Under a toy quadcopter's frame hangs a holder for its slide-in battery, 100,000 a year. Heights are from the floor, positions from the craft's middle, minus y being forward. The frame's underside is at 17 mm; its four screw posts, 3.5 mm across, end at 8.2 mm at (±16, -15.6) and (±17.8, 15.6).

The battery case is 23 mm wide, runs from y = -25 to 29 and lies between 5.8 and 16.8 mm. It is lifted in 4 mm too far back, then slid forward. It has hooks 3.4 mm long at y = -15.6 and 10, with undersides at 8.3 mm, and a sprung barb on each side whose rear face stops at y = 24, 15.2 mm from the middle. The front hooks stand out 1 mm from the case; the rear ones are the roots of the barbs' arms, whose outer faces are 14.3 mm from the middle. A connector with a 9 by 1.5 mm flange faces it at x = -6.5. If the craft's legs fold under a 30 N load, the ground must not reach the battery.

The battery needs support at its hooks and no floor, so the bay is an open U: a wall 1.15 mm thick and 5 mm high round the front and sides. Leaving out the floor saves mass and keeps the frame's underside within reach once the battery is out.

Four lips, 1.2 mm thick, carry the hooks. The front ones end so that a 4 mm slide frees the 3.4 mm hook with 0.6 mm to spare. Each side wall steps out round the sprung arm and ends in a square catch 0.15 mm behind the barb.

Four skids reach down to 4.8 mm, 1 mm lower than the battery. Piers above them stand against the frame, so 7.5 N a skid goes straight up. The screw posts sit in shallow cups, which locate the part, and a gusset ties each rear cup to its catch. The connector drops into a pocket from above. All of it is drafted for one ABS injection moulding, except the four 1.9 mm screw holes, which are straight but only 1.2 mm deep.

The part in build123d (millimetres):

```python
"""Battery bay: a wall with lips and catches for the module, a seat for the socket, and a cup for each of the frame's posts.
Four skids reach 1 mm below the module, and piers above them lead a hard landing into the frame."""

import math
from build123d import *

DRAFT = 1
CORE_DRAFT = 0.6
ROOT_R = 0.3
PLAY = 0.2
FRAME_Z = 17
CLEAR_D = 1.9
SEAT_T = 1.2
BOSS_D = 3.8
LUGS = [(16, -15.6), (17.8, 15.6)]
LUG_W = 4.4
BAY_POSTS = [(way * x, y) for way in (-1, 1) for x, y in LUGS]
PACK_W = 23
PACK_FRONT = -25
PACK_H = 11
PACK_SEAM = FRAME_Z - PLAY - PACK_H / 2
HOOK_Y = -15.6
HOOK_L = 3.4
HOOK_OUT = 1
HOOK_H = 3
LATCH_Y = 10
LATCH_GAP = 1.6
LATCH_T = 1.2
BARB_Y = 24
BARB = 0.9
BARB_L = 2
CATCH_L = 1.5
LATCH_X = PACK_W / 2 + LATCH_GAP + LATCH_T
PLUG_X = -6.5  # off the middle: upside down, the module meets the pins with its blind wall
SOCKET_W = 6.4
SOCKET_FLANGE = (9, 1.5)
BAY_Z, BAY_WALL, BAY_TOP, SKID_Z, SKID_L, SEAT_D, SEAT_H = 7, 1.15, 12, 4.8, 7, 5.8, 0.8
BAY_IN, BAY_FRONT, LIP_TOP = PACK_W / 2 + HOOK_OUT + PLAY, PACK_FRONT - 0.1, PACK_SEAM - HOOK_H - 0.1
SOCKET_Y = BAY_FRONT - BAY_WALL - 0.1 - SOCKET_FLANGE[1] / 2


def slope(angle):
    return math.tan(math.radians(angle))


def outline(corners):
    """A face through corners (x, y), each rounded by its third number if it has one."""
    with BuildSketch() as sketch:
        Polygon(*[c[:2] for c in corners], align=None)
        for x, y, radius in (c for c in corners if len(c) > 2):
            fillet(sketch.vertices().sort_by_distance((x, y, 0))[0], radius)
    face = sketch.face()
    return face if face.normal_at().Z > 0 else -face


def both_sides(half):
    return half + [(-x, *rest) for x, *rest in half[::-1] if x]


def and_mirrored(shape):
    return [shape, shape.mirror(Plane.YZ)]


def oblong(x0, x1, y0, y1, radius=0):
    return outline([(x, y, radius) if radius else (x, y) for x, y in ((x0, y0), (x1, y0), (x1, y1), (x0, y1))])


def centred(width, length, radius=0):
    return oblong(-width / 2, width / 2, -length / 2, length / 2, radius)


def drafted(face, z0, z1, draft=DRAFT):
    """The face at z0, drawn up or down to z1 and narrowing on its way."""
    solid = Solid.extrude_taper(face, (0, 0, abs(z1 - z0)), draft) if draft else Solid.extrude(face, (0, 0, abs(z1 - z0)))
    return Pos(0, 0, z0) * (solid if z1 > z0 else solid.mirror(Plane.XY))


def peg(x, y, d, z0, z1, draft=DRAFT):
    """A round of diameter d at z0 that narrows toward z1."""
    base, high = Plane((x, y, z0), z_dir=(0, 0, z1 - z0)), abs(z1 - z0)
    return Solid.make_cone(d / 2, d / 2 - high * slope(draft), high, base) if draft else Solid.make_cylinder(d / 2, high, base)


def bay_wall():
    """A U round the module's nose and sides. Each leg steps out round a latch arm, and ends in the square catch for its barb."""
    t, step, latch, barb, catch = BAY_WALL, LATCH_Y - HOOK_L / 2 - PLAY, LATCH_X + PLAY, LATCH_X + BARB + PLAY, BARB_Y + 0.15
    bulge, end = BARB_Y - 2 * BARB_L, catch + CATCH_L
    outside = [(BAY_IN + t, BAY_FRONT - t, t + ROOT_R), (BAY_IN + t, step - t, ROOT_R), (latch + t, step - t), (latch + t, bulge - 0.3), (barb + t, bulge + BARB_L - 0.3), (barb + t, end)]
    inside = [(latch, end), (latch, catch), (barb, catch), (barb, bulge + BARB_L), (latch, bulge), (latch, step, ROOT_R), (BAY_IN, step), (BAY_IN, BAY_FRONT, ROOT_R)]
    return outline(both_sides(outside + inside))


(wide, thick), wall, plate = SOCKET_FLANGE, bay_wall(), BAY_Z + SEAT_T
walls_at, (rear_x, rear_y) = (BAY_IN, LATCH_X + PLAY), LUGS[1]
with BuildPart() as part:
    add(drafted(wall, BAY_Z, BAY_TOP, CORE_DRAFT))
    add(drafted(oblong(PLUG_X - wide / 2 - 1.3, PLUG_X + wide / 2 + 1.3, SOCKET_Y - thick / 2 - 1.3, BAY_FRONT, 0.8), BAY_Z, FRAME_Z, CORE_DRAFT))
    for (x, y), inner in zip(LUGS, walls_at):
        add(and_mirrored(drafted(oblong(inner, inner + BAY_WALL, y - LUG_W / 2, y + LUG_W / 2), BAY_Z, FRAME_Z, CORE_DRAFT)))
        add(and_mirrored(drafted(oblong(inner, inner + BAY_WALL, y - SKID_L / 2, y + SKID_L / 2), BAY_Z, SKID_Z)))
        add(and_mirrored(peg(x, y, SEAT_D, BAY_Z, plate + SEAT_H) + drafted(oblong(inner + 0.3, x, y - LUG_W / 2 - 0.3, y + LUG_W / 2 + 0.3), BAY_Z, plate)))
    add(and_mirrored(drafted(outline([(LATCH_X + BARB, rear_y), (rear_x + SEAT_D / 2 - 0.3, rear_y + 1), (LATCH_X + BARB + BAY_WALL, BARB_Y), (LATCH_X + BARB + 0.5, BARB_Y)]), BAY_Z, plate)))
    for y, inner in zip((HOOK_Y, LATCH_Y), walls_at):
        add(and_mirrored(drafted(oblong(PACK_W / 2 + PLAY, inner + 0.5, y - HOOK_L / 2 - 0.5, y + HOOK_L / 2), BAY_Z, LIP_TOP)))
    add(drafted(Pos(PLUG_X, SOCKET_Y, 0) * centred(wide + 0.4, thick + 0.3), FRAME_Z, LIP_TOP, CORE_DRAFT), mode=Mode.SUBTRACT)
    add(drafted(oblong(PLUG_X - SOCKET_W / 2 - PLAY, PLUG_X + SOCKET_W / 2 + PLAY, SOCKET_Y, BAY_FRONT + 1), FRAME_Z, LIP_TOP, CORE_DRAFT), mode=Mode.SUBTRACT)
    for x, y in BAY_POSTS:
        add([peg(x, y, BOSS_D + 0.2, plate + SEAT_H, plate, 12), peg(x, y, CLEAR_D, BAY_Z, plate, 0)], mode=Mode.SUBTRACT)

result = part.part
```
